Two of these rings sit end to end on a motor shaft, on a seat 6.48 mm across and 21 mm long, and each carries ten glued arc magnets and their return flux. The magnets have an inner radius of 5.2 mm, span 32° each at a pitch of 36°, are 10.4 mm long and 1 mm thick at their edges; one ring passes on 0.143 N m at peak and turns at up to 6,000 rpm. The rings are fixed at different angles on a plain round seat, and 20,000 are needed a year.

Magnets need iron behind them and a reliable pitch. I press the ring from iron powder: its section is the same all along, so it leaves the die easily and the ribs cost nothing extra.

The outside is 10.4 mm across, to match the magnets. Ten ribs, 0.3 mm wide and 0.15 mm high, stand in the 4° gaps and leave about 0.03 mm beside each magnet. They set the pitch during gluing and stay well below the magnets' 1 mm edges. Each ring is 10.5 mm long, half the seat, so a magnet has 0.05 mm to spare at either end.

The bore is sized to 6.5 mm after sintering. That leaves 0.02 mm for retaining compound, which lets each ring be set at any angle. At peak the joint sees 143 / (2π x 3.25² x 10.5) = 0.2 MPa, which is little. A 0.3 mm chamfer at one end helps the ring on.

The part in CadQuery (millimetres):

```python
"""Rotor core."""

import cadquery as cq

lead_in = 0.3
sheets = 60
sheet_t = 0.35
stack_len = sheets * sheet_t
core_bore = 6.5
poles = 10
rows = 2
row_len = stack_len / rows
core_r, rib_w, rib_h = 5.2, 0.3, 0.15

core = (
    cq.Workplane("XY")
    .circle(core_r)
    .circle(core_bore / 2)
    .extrude(row_len)
    .polarArray(core_r, 180 / poles, 360, poles)
    .rect(2 * rib_h, rib_w)
    .extrude(row_len)
    .faces("<Z")
    .edges(cq.selectors.RadiusNthSelector(0))
    .chamfer(lead_in)
)

result = core
```
